- This bracket carries a folding rotor arm on the side of a drone's frame beam and anchors the latch that holds the arm open.
- Datum: pivot axis at mid-height. x runs along the beam to its near end, y away from the beam, z along the pivot; mm.
- Beam: flat face at y = −50, 70 high. M5 screws come from the fork's side at x = −12 and from inside the beam at x = 47, all at z = ±23. A 32 mm cable way passes at x = 16, z = 0.
- Arm: 65.8 high with its spacers, on an 8 mm pin. Open, it points 53° from x, rises 11.3°, and rests its heel on the plane y = −36 between x = 34 and 45. It folds through 127°.
- Latch: an 8 × 23 mm pin at (72, −28), leaning 11.3° with the arm. Its link swings outward, and the head of the link's screw lies behind the pin.
- Loads: 179 N·m of arm bending; 560 N of latch pull.
- Outdoors, in spray. 2,000 a year.

Arm bending reaches the fork as a couple: 179 N·m over cheeks 72 mm apart is 2.5 kN on each. With 6 mm cheeks and an 8 mm pin, less the lead-in, the bearing pressure is about 58 MPa. That suits 7075-T6, forged near to shape and then milled all over, since solid stock would mostly become chips.

The fork is 78 mm high, which leaves a 66 mm gap for the arm. Behind the pivot the back is milled down to a 6 mm web, so that the screw heads sink clear of the turning arm. Under the heel it stays 14 mm thick. That pad takes the heel's push and gives the two M5 screws from the beam their threads.

Beyond the cheeks the body narrows to a lug 23 mm high, as long as the latch pin. A 15 mm slot lets the link swing, and an 18 mm pocket behind it gives room for the screw head and its key. Pivot and latch holes are reamed, because play there would show at the rotor.

CAD program (build123d, mm):

```python
"""Hinge fork left."""

import math
from build123d import *

Y = Vector(0, 1, 0)
Z = Vector(0, 0, 1)
BOTH = (-1, 1)
LEAD_IN = 0.6
CLEAR = {3: 3.4, 4: 4.5, 5: 5.5, 6: 6.6}
HALF_WIDTH = 190
CROSS_X = 238
BOLT_Z = 23
OUTER_BOLT_X = 297
WINDOW_X, WINDOW_D = 266, 32
PIVOT, PIVOT_D, AZIMUTH = (250, 240), 8, 53
FORK_H, CHEEK_T, FORK_BACK, FORK_WEB, FORK_PAD, PAD_X, PAD_R = 78, 6, HALF_WIDTH - PIVOT[1], -44, -36, 34, 10.5
FORK = [(-28, FORK_BACK, 1), (66, FORK_BACK, 4), (80, -36, 6), (80, -20, 8), (59, -20), (59, -2, 12), (6, 32, 14), (-28, 0, 20)]
LATCH_AT = (72, -28)
LATCH_TOE = 4.5
LUG_X = 59
LATCH_SLOT = 15
SLOT_X = 50
HEAD_ROOM = (18, 15)  # width and depth behind the long pin, for the screw of the link and its key
LONG_PIN = 23
PIN_D = 8
ARM_TILT = 11.3


def peg(at, along, d, length, draft=0):
    """A cylinder from a point along a direction; with draft it narrows as it goes."""
    plane = Plane(Vector(at), z_dir=along)
    if draft:
        return Solid.make_cone(d / 2, d / 2 - length * math.tan(math.radians(draft)), length, plane)
    return Solid.make_cylinder(d / 2, length, plane)


def cut(*solids):
    add(list(solids), mode=Mode.SUBTRACT)


def drill(holes):
    """Holes given as (mouth, direction, diameter, depth[, "tap"])."""
    cut(*[peg(*hole[:4]) for hole in holes])


def lead_in(at, along, d, *_):
    return Solid.make_cone(d / 2 + LEAD_IN, d / 2, LEAD_IN, Plane(Vector(at), z_dir=along))


def block(low, high, radius=0):
    low, high = Vector(*map(min, low, high)), Vector(*map(max, low, high))
    solid = Solid.make_box(*(high - low), Plane(low))
    return solid.fillet(radius, solid.edges()) if radius else solid


def rounded_path(corners, closed=True):
    """Lines and arcs through corners (point, radius), as (start, end) and (start, middle, end)."""
    turns = []
    for k, (point, radius) in enumerate(corners):
        if not radius:
            turns.append((point,))
            continue
        a, b = [(corners[(k + s) % len(corners)][0] - point).normalized() for s in BOTH]
        half = math.radians(a.get_angle(b)) / 2
        reach = radius / math.tan(half)
        turns.append((point + a * reach, point + (a + b).normalized() * (radius / math.sin(half) - radius), point + b * reach))
    path = []
    for turn, following in zip(turns, turns[1:] + turns[:closed]):
        path += [turn] * (len(turn) == 3) + [(turn[-1], following[0])]
    return path


def wire_of(path):
    return Wire([Edge.make_line(*p) if len(p) == 2 else Edge.make_three_point_arc(*p) for p in path])


def outline(corners, plane=Plane.XY):
    """A sketch face through corners (x, y[, radius])."""
    if sum(a[0] * b[1] - a[1] * b[0] for a, b in zip(corners, corners[1:] + corners[:1])) < 0:
        corners = corners[::-1]
    return Face(wire_of(rounded_path([(plane.from_local_coords((c[0], c[1], 0)), c[2] if len(c) > 2 else 0) for c in corners])))


def oblong(x, y, length, width, radius=0):
    return [(x + a * length / 2, y + b * width / 2, radius) for a, b in ((-1, -1), (1, -1), (1, 1), (-1, 1))]


def spot(place, *point):
    return (place * Pos(*point)).position


def way(place, direction):
    return spot(place, *direction) - place.position


def latch_place(hand):
    """The long pin in a fork. It leans with the arm, so that link and lever lie along the tube."""
    return Pos(*LATCH_AT) * Rot(0, 0, AZIMUTH) * Rot(0, -hand * ARM_TILT, 0) * Rot(0, 0, LATCH_TOE)


FORK_HOLES = {"bolts": [(CROSS_X - PIVOT[0], s * BOLT_Z, CLEAR[5]) for s in BOTH], "taps": [(OUTER_BOLT_X - PIVOT[0], s * BOLT_Z, 5) for s in BOTH],
              "window": [(WINDOW_X - PIVOT[0], 0, WINDOW_D)]}


def latch_eye(hand):
    pin, length = latch_place(hand), LONG_PIN + 3
    return spot(pin, 0, 0, length / 2), way(pin, -Z), PIN_D, length


hand = 1

gap = FORK_H - 2 * CHEEK_T
with BuildPart() as fork:
    extrude(outline(FORK), FORK_H / 2, both=True)
    cut(block((-50, FORK_PAD, -gap / 2), (LUG_X, 50, gap / 2)))
    cut(*[block((LUG_X, -60, s * LONG_PIN / 2), (100, 50, s * FORK_H)) for s in BOTH])
    extrude(outline(oblong(PAD_X - 50, 0, 100, gap, PAD_R), Plane.XZ.offset(-FORK_PAD)), FORK_PAD - FORK_WEB, mode=Mode.SUBTRACT)
    extrude(outline(oblong(SLOT_X + 25, 0, 50, LATCH_SLOT, 4), Plane.XZ), -FORK_BACK, mode=Mode.SUBTRACT)
    extrude(outline(oblong(SLOT_X + 25, 0, 50, HEAD_ROOM[0], 4), Plane.XZ.offset(-FORK_BACK)), -HEAD_ROOM[1], mode=Mode.SUBTRACT)
    drill([((0, 0, -FORK_H / 2), Z, PIVOT_D, FORK_H), latch_eye(hand)])
    cut(*[lead_in(Z * (s * FORK_H / 2), Z * -s, PIVOT_D) for s in BOTH])
    drill([((x, FORK_BACK, z), Y, d, FORK_PAD - FORK_BACK) for holes in FORK_HOLES.values() for x, z, d in holes])

result = fork.part
```
